- Closes the cable window between a hollow side beam and the end crossbeam of a spraying drone, and keeps leads off the metal edge.
- Datum: middle of the window on the joint face; z points into the crossbeam, y up.
- The window is 16 × 36 mm with 6 mm corners at z = 0. It widens by 5° a side through a 5 mm wall. The side beam's end covers z = 0.
- Two bundles pass along z: a power pair, two round 8 AWG silicone leads of about 6.3 mm each, at y = −6, and a signal bundle of up to 6.8 mm at y = 10.5. Their lugs and plugs are already on.
- It is fitted from inside the crossbeam.
- Pesticide mist, fertiliser, wash water and vibration; no load beyond the leads' own.
- 80,000 a year.

The window opens towards the side from which the grommet comes, so I make it a cork. Its plug has the same 5° taper and is 0.4 mm larger each way, which presses it tight all round. A 20 × 40 mm flange, 1.5 mm thick, stops it against the inner face. The other end is flush at z = 0, clear of the side beam.

EPDM stands water, weather and fertiliser and stays springy. Compression moulding suits a small solid piece with a taper and a flange, which a flat die could not cut.

The bores are 6.1, 6.1 and 6.8 mm at the joint face and open by 1° so that the pins draw. Between them stay 3.9 and 5 mm of rubber, and at least 4.1 mm to the plug's edge. Since the lugs are wider than the bores, a knife cut to each lets the leads in from the side and closes again. A thinner signal bundle leaves a gap in its bore, which needs sealant.

Each power lead has a bore to itself, at y = −11 and y = −1, which is 0.2 mm tight on it at the joint face. One round bore for the pair does not seal: side by side the two leads measure 12.6 × 6.3 mm, so a bore of 10.6 mm is 2 mm too small one way and 4.3 mm too large the other, and water passes beside them.

CAD program (OpenSCAD, mm):

```openscad
// Beam grommet.

$fn = 96;
eps = 0.01;

BOX_END = 5;
BEAM_WINDOW = [16, 36, 6];
POWER_BORES = [[-11, 6.1], [-1, 6.1]];  // the grommet's bores, one for each power lead: height, diameter
TRUNK_BORE = [10.5, 6.8];

wide = BEAM_WINDOW[0];
high = BEAM_WINDOW[1];
corner = BEAM_WINDOW[2];

// Extrudes a rounded rectangle from one height to another; with draft it narrows on the way.
module pad(width, height, radius, start, end, draft = 0) {
    rise = abs(end - start);
    translate([0, 0, start])
        mirror([0, 0, end < start ? 1 : 0])
            hull()
                for (x = [-1, 1], y = [-1, 1])
                    translate([x * (width / 2 - radius), y * (height / 2 - radius), 0])
                        cylinder(h = rise, r1 = radius, r2 = radius - rise * tan(draft));
}

// Round bores, d across at their start, open at both ends.
module holes(points, d, start, end, draft = 0) {
    for (p = points)
        translate([p[0], p[1], start - eps])
            cylinder(h = end - start + 2 * eps,
                     r1 = d / 2 + eps * tan(draft),
                     r2 = d / 2 - (end - start + eps) * tan(draft));
}

difference() {
    union() {
        pad(wide + 0.4, high + 0.4, corner + 0.2, 0, BOX_END + eps, -5);
        pad(wide + 4, high + 4, corner + 2, BOX_END + 1.5, BOX_END, 3);
    }
    for (bore = concat(POWER_BORES, [TRUNK_BORE]))
        holes([[0, bore[0]]], bore[1], 0, BOX_END + 1.5, -1);
}
```
